A drone's cargo tray pulls out like a drawer. Two beams under its floor, one at each side, carry it once it is out. Distances run back from the roller's axle; heights are from the floor's underside.
- The axle has an M5 thread and lies 24.5 down.
- M3 screws come down through the floor at 14, 104, 194, 284, 367.5 and 400.5.
- Cross bars meet the beam 4 down, at 77.5, 156.5, 235.5 and 314.5, each held by an M3 screw through it.
- An M5 stop screw sits at 438.25, 7 down.
- Fixed tubes pass beneath, their tops 16 down, from 18 behind the axle onward.
- A fixed tab passes 5 mm outboard of the screw row.
- Drawn out, each beam carries 147 N, spread from 4 ahead of the axle to 396 behind it. The roller and a rail 437 behind the axle support it.
- Outdoors. 120 a year.

Between roller and rail the beam sags under half the cargo. The rail takes 147 x 196 / 437 = 66 N, and the greatest moment is about 8.6 N m, just behind the screw at 194.

I cut the beam from 6 mm plate, 12 mm deep, which keeps 4 mm above the tubes and 2 mm from the tab. The M3 threads go 8.5 mm down into the top edge and halve its width there. Even so, the stress at that screw is only about 100 MPa in 7075-T6.

The axle lies lower than the beam, so the lower edge runs down in a tapered lug with a 7 mm radius round the thread. It ends ahead of the first tube.

Everything but the top threads lies in the plate's plane, so a laser cuts the outline. Holes and threads follow in a jig. The piece is flat and its top threads are central, so one shape serves both sides.

The part in CadQuery (millimetres):

```python
"""Tray runner. Carries the drawn-out tray from its roller to the rail. In the flat, x runs back and y up; the roller's axle is at x = -184, and the floor's underside at y = 38.5."""

import math
import cadquery as cq

CLEAR = {2.2: 2.5, 2.5: 2.9, 3: 3.4, 4: 4.5}  # clearance holes
RAIL_Z = 40
RAIL_YS = (-180, 228)
TRAY_T = 3
TRAY_Z = RAIL_Z + TRAY_T / 2  # top of the tray's floor
BOX_Y = 12  # middle of tray and box
RUNNER_X, RUNNER_T, RUNNER_H, RUNNER_YS, RUNNER_THREAD = 163, 6, 12, (-210, 262), 8.5  # beams under the floor, with a roller at the front
RUNNER_TOP = TRAY_Z - TRAY_T
ROLLER_Y = -184
ROLLER_D = 28
TRAY_RIB = (2 * RUNNER_X - RUNNER_T, 6, 8)
TRAY_RIB_PITCH = 79
TRAY_RIB_YS = [BOX_Y + TRAY_RIB_PITCH * (i - 1.5) for i in range(4)]
TRAY_RIB_Z = RUNNER_TOP - TRAY_RIB[2] / 2
DRAWER_TRAVEL = 420  # how far the drawer pulls out
STOP_TAB, STOP_HEAD = (168, RAIL_YS[0] + 10), 8.5  # inner rear corner of the fixed tab, and the head of the runner's screw that meets it
STOP_SCREW = (STOP_TAB[1] + DRAWER_TRAVEL + STOP_HEAD / 2, 31.5)
BOLT_Y = 200
KEEPER_SCREW_Y = 16.5
RUNNER_SCREW_YS = (-170, -80, 10, 100, BOLT_Y - KEEPER_SCREW_Y, BOLT_Y + KEEPER_SCREW_Y)

RUNNER_TAPPED = [(ROLLER_Y, ROLLER_D / 2), STOP_SCREW]  # M5
RUNNER_RIB_HOLES = [(y, TRAY_RIB_Z) for y in TRAY_RIB_YS]

(y0, y1), low = RUNNER_YS, RUNNER_TOP - RUNNER_H

beam = (
    cq.Workplane("XY", origin=(y0, low, 0))
    .box(y1 - y0, RUNNER_H, RUNNER_T, centered=False)
    .edges("|Z")
    .fillet(2)
)

# The roller's bracket: its sides run from the beam, tangent to a round end about the axle
half_width, end_r = 14, 7
rise = low - ROLLER_D / 2
normal = math.atan2(rise, half_width) - math.acos(end_r / math.hypot(half_width, rise))
dx, dy = end_r * math.cos(normal), end_r * math.sin(normal)
bracket = (
    cq.Workplane("XY", origin=(ROLLER_Y, ROLLER_D / 2, 0))
    .moveTo(half_width, rise)
    .lineTo(-half_width, rise)
    .lineTo(-dx, dy)
    .threePointArc((0, -end_r), (dx, dy))
    .close()
    .extrude(RUNNER_T)
)

result = (
    beam.union(bracket)
    .faces(">Z")
    .workplane(origin=(0, 0, 0))
    .pushPoints(RUNNER_TAPPED)
    .hole(5)
    .faces(">Z")
    .workplane(origin=(0, 0, 0))
    .pushPoints(RUNNER_RIB_HOLES)
    .hole(CLEAR[3])
    .copyWorkplane(cq.Workplane("ZX", origin=(0, RUNNER_TOP, RUNNER_T / 2)))
    .pushPoints([(0, y) for y in RUNNER_SCREW_YS])
    .hole(3, RUNNER_THREAD)
)
```
